A shoulder strap of a worn lifting aid hangs on a metal horn outside a thin plastic cover. This part leads the horn's pull past the cover to the structural plate inside.

Datum: hip axis at the body's middle; x right, y forward, z up.
- Structural plate: rear face at y -172, with clearance holes for M3 screws from the front at x/z 52/490, 72/511 and 53/517.
- Horn: three M3 screws through 6 mm spacers, which seat at x/y/z 48.4/-217.8/485.0, 66.2/-202.9/507.1 and 51.5/-203.6/513.5. The screws point along (0.22, -0.88, 0.41), outward.
- The cover's inner face lies 0.7 mm outside those seats.
- A circuit board reaches x 46, up to z 502, between y -172 and -177.
- Load: 84 N along the horn, up and forward.
- -20 to +50 °C; 300 a year.

The two screw patterns face different ways, and the cover between them must carry nothing. Three round feet therefore stand square on the plate and end in a 6 mm pad that lies in the horn's own plane. The pad's top is the seat for the spacers, so the clamping force passes the cover by.

Each foot is 7.5 mm across and clears the circuit board by 2 mm. The longest is 41 mm. Even if the feet shared the 84 N as free cantilevers, the section round the insert hole would see 28 × 41 / 38 mm³ = 30 MPa. The pad ties them together, so the real figure is lower.

All six screws go into heat-set M3 inserts in 4 mm holes. The skewed faces would need several milling set-ups, while sintered PA12 takes them as they are.

CAD program (CadQuery, mm):

```python
"""Right horn block."""

import cadquery as cq

SHIELD_Y = -225
SHIELD_RIM = -172
EAR = [(49, -220, 486), (82, -199, 513), (50, -193, 543)]
HORN_SCREWS = [(0, 0), (8, 31), (-8, 31)]
HORN_TURN = 22
HORN_SPACER = (-2.5, 3.5)
HORN_FEET = [(52, 490), (72, 511), (53, 517)]


def ear():
    """The facet that carries a strap horn: origin at the horn's lowest screw, x along its bar."""
    a, b, c = (cq.Vector(*p) for p in EAR)
    return cq.Plane(a, b - c, (b - a).cross(c - a)).rotated((0, 0, HORN_TURN))


def make_right_horn_block():  # carries the horn's pull past the cover to the back plate
    face, top = ear(), HORN_SPACER[0]
    back = cq.Workplane("XZ", origin=(0, SHIELD_RIM, 0))  # sketches in x and z; extrudes toward -y

    feet = back.pushPoints(HORN_FEET).circle(7.5 / 2).extrude(SHIELD_RIM - SHIELD_Y)
    beyond = cq.Workplane(face).workplane(offset=top - 1).rect(200, 200).extrude(100)

    outline = (
        cq.Sketch()
        .polygon([(-4, -4), (4, -4), (15, 31), (17.5, 41), (-12, 39.5), (-12, 28), (-4, -4)])
        .vertices("not <Y")
        .fillet(4)
        .reset()
        .vertices("<Y")
        .fillet(3.5)
        .reset()
    )
    seat = cq.Workplane(face).workplane(offset=top - 6)
    plate = seat.placeSketch(outline).extrude(6)

    screws = seat.pushPoints(HORN_SCREWS).circle(4 / 2).extrude(6)
    foot_screws = back.pushPoints(HORN_FEET).circle(4 / 2).extrude(6)
    return feet.cut(beyond).union(plate).cut(screws).cut(foot_screws)


result = make_right_horn_block()
```
